The two blades of a drone's propeller fold on upright steel posts fixed in a hub. This part ties the posts' upper ends together, so that they are held at both ends. Datum: rotor axis, x through both posts.

- Posts at x = ±29 mm. Each ends in a shoulder and, above it, a spigot 7.96 mm across and 3.9 mm high with an M5 thread inside. The screws have 11.8 mm flanges.
- The hub has a pillar at the centre, level with the shoulders, with an M4 thread.
- Under the part, each blade turns against a slippery washer, 22 mm outside, which must be fully backed.
- Load at 4170 rpm: each blade pulls outward with 1.4 kN, of which 0.8 kN reaches this part, and lifts with 70 N.
- Balance matters. Outdoors, with spray.
- Volume: 1,200 a year.

Both blades pull outward, so this is a tie bar in tension. I cut it from 4 mm 6061 sheet with a laser and finish the two post holes in a jig, since their spacing locates the posts.

The thickness follows from the spigots. They are 3.9 mm high, so the screw's flange lands on the bar, not on the post, and clamps it against the shoulder.

The bar is 22 mm wide with round ends about each post, which backs the washers exactly and adds nothing beyond them. At a post hole (22 - 8) x 4 = 56 mm² remains, so 0.8 kN gives 14 MPa. In the hole's wall it is 0.8 kN over 8 x 4 mm, 25 MPa.

The holes are 8 mm, 0.04 mm over the spigots. A 4.5 mm hole in the middle takes the M4 screw into the pillar. The shape is symmetrical about the rotor axis, so it stays in balance.

The model, in FreeCAD:

```python
"""Hub cap."""

import FreeCAD as App
import Part
from FreeCAD import Vector

CLEAR = {3: 3.4, 4: 4.5, 5: 5.5}  # clearance holes
BLADE_PIVOT = 29
HUB_W = 22
HUB_CAP_T = 4
PIVOT_SPIGOT_D = 8


def hub_bar():
    x, r = BLADE_PIVOT, HUB_W / 2
    bar = Part.Wire([
        Part.LineSegment(Vector(-x, -r, 0), Vector(x, -r, 0)).toShape(),
        Part.Arc(Vector(x, -r, 0), Vector(x + r, 0, 0), Vector(x, r, 0)).toShape(),
        Part.LineSegment(Vector(x, r, 0), Vector(-x, r, 0)).toShape(),
        Part.Arc(Vector(-x, r, 0), Vector(-x - r, 0, 0), Vector(-x, -r, 0)).toShape(),
    ])
    return Part.Face(bar)


PIVOTS = [(BLADE_PIVOT, 0), (-BLADE_PIVOT, 0)]

cap = hub_bar().extrude(Vector(0, 0, HUB_CAP_T))
cap = cap.cut(Part.makeCylinder(CLEAR[4] / 2, HUB_CAP_T))
for x, y in PIVOTS:
    cap = cap.cut(Part.makeCylinder(PIVOT_SPIGOT_D / 2, HUB_CAP_T, Vector(x, y, 0)))

result = cap
Part.show(result)
```
